The piston links a ball nut to the hollow rod of an electric cylinder, and carries the keys that stop both from turning. It transmits 300 N either way and 0.16 N m. Datum: its rear face, against the nut.

- Nut nose: M20 × 1, 10 long, from the rear.
- Rod: a tube threaded M16 × 1 outside, bore 13, entering 18 mm from the front.
- A 12 mm screw runs through the middle into the closed rod, so air must get in and out.
- Barrel bore 32; the piston must not rub on it.
- Two plastic keys, above and below: feet 8.2 wide and 24.2 long with round ends, seated 13 from the axis, held by a press fit.
- A brittle ring magnet, 24.1 inside, 30 outside, 4 long, near the front, glued.
- The front face, at 39.5, meets a urethane buffer with an 18 bore. The magnet must not.

1,500 a year, greased for life.

Nearly every surface is round, so I turn it from 6061-T6 bar, thread it from both ends, then mill the key pockets and drill the vent.

The outside is 31.4, which leaves 0.3 to the barrel all round. The keys do the guiding.

M20 × 1 runs 12 deep from the rear, M16 × 1 runs 18 deep from the front with a 1.5 relief at its floor. A 13 bore joins them. The 2.5 vent comes out at 19, between the two threads, and lets the rod breathe as the screw moves in it.

The pockets are 8.1 wide for the 8.2 feet, so they press in with 0.1. Their floors, 13 from the axis, leave 3 mm over the nut's thread.

At the front a 24 seat, 6 long, takes the 4 mm magnet against its shoulder. The piston's own end then stands 2 mm ahead of the magnet and meets the buffer first.

The part in build123d (millimetres):

```python
"""Piston."""

from build123d import *

STROKE = 100
FINE = 1
EDGE = 0.5
LENGTH, REAR_L, FRONT_L = 122 + STROKE, 26.5, 23
FRONT_X = LENGTH - FRONT_L
BARREL_L = FRONT_X - REAR_L
SPIGOT_L = 3
BUMPER_T = 3
BUMPER_SUNK = 1.5
TUBE_D = 16
ROD_BORE = 13
ROD_IN = 18
RELIEF_W = 1.5
NUT_L = 24
NUT_NOSE_D = 20
NUT_NOSE_L = 10
PROUD = SPIGOT_L + BUMPER_T - BUMPER_SUNK
PISTON_D, PISTON_L = 31.4, BARREL_L - 2 * PROUD - STROKE - NUT_L
RING_SEAT_D = 24
RING_SEAT_L = 6
VENT_D = 2.5
VENT_AT = 19
GUIDE_RUN = 16
GUIDE_AT = 17
GUIDE_FLOOR = 13
POCKET_W = 8.1


def stepped(*steps, chamfer=EDGE):
    """The contour [(d, z), ...] of a turned piece from its steps (d, from, to), chamfered at both ends."""
    points = [(d, z) for d, start, end in steps for z in (start, end)]
    (d0, z0), (d1, z1) = points[0], points[-1]
    return [(d0 - 2 * chamfer, z0), (d0, z0 + chamfer), *points[1:-1], (d1, z1 - chamfer), (d1 - 2 * chamfer, z1)]


PISTON = stepped((PISTON_D, 0, PISTON_L - RING_SEAT_L), (RING_SEAT_D, PISTON_L - RING_SEAT_L, PISTON_L))


def half_section(contour):
    with BuildSketch(Plane.XZ) as sketch:
        Polygon((0, contour[0][1]), *[(d / 2, z) for d, z in contour], (0, contour[-1][1]), align=None)
    return sketch.sketch


def boss(d, start, end, mode=Mode.ADD):
    with Locations((0, 0, (start + end) / 2)):
        Cylinder(d / 2, abs(end - start), mode=mode)


def bore(d, start, end):
    boss(d, start, end, Mode.SUBTRACT)


def holes(places, d, start, end):
    with Locations(*places):
        bore(d, start, end)


def slot(length, width, place):
    """An oblong along the Y of its place."""
    with BuildSketch(place) as sketch:
        SlotOverall(length, width, rotation=90)
    return sketch.sketch


def top_plane(height, z):
    """A plane that looks up, over the point z of the axis."""
    return Plane((0, height, z), x_dir=(-1, 0, 0), z_dir=(0, 1, 0))


def guide_section(width, place=Plane.XY):
    return slot(GUIDE_RUN + width, width, place)


floor = PISTON_L - ROD_IN
with BuildPart() as part:
    revolve(half_section(PISTON), Axis.Z)
    bore(ROD_BORE, 0, PISTON_L)
    bore(NUT_NOSE_D, 0, NUT_NOSE_L + 2)
    bore(NUT_NOSE_D - FINE, 0, NUT_NOSE_L + 4)
    bore(TUBE_D, floor, PISTON_L)
    bore(TUBE_D + 0.4, floor, floor + RELIEF_W)
    with PolarLocations(0, 2):
        add(Solid.extrude(guide_section(POCKET_W, top_plane(GUIDE_FLOOR, GUIDE_AT)).face(), (0, PISTON_D, 0)), mode=Mode.SUBTRACT)
    holes([Plane.YZ.shift_origin((0, 0, VENT_AT))], VENT_D, 0, PISTON_D / 2)

result = part.part
```
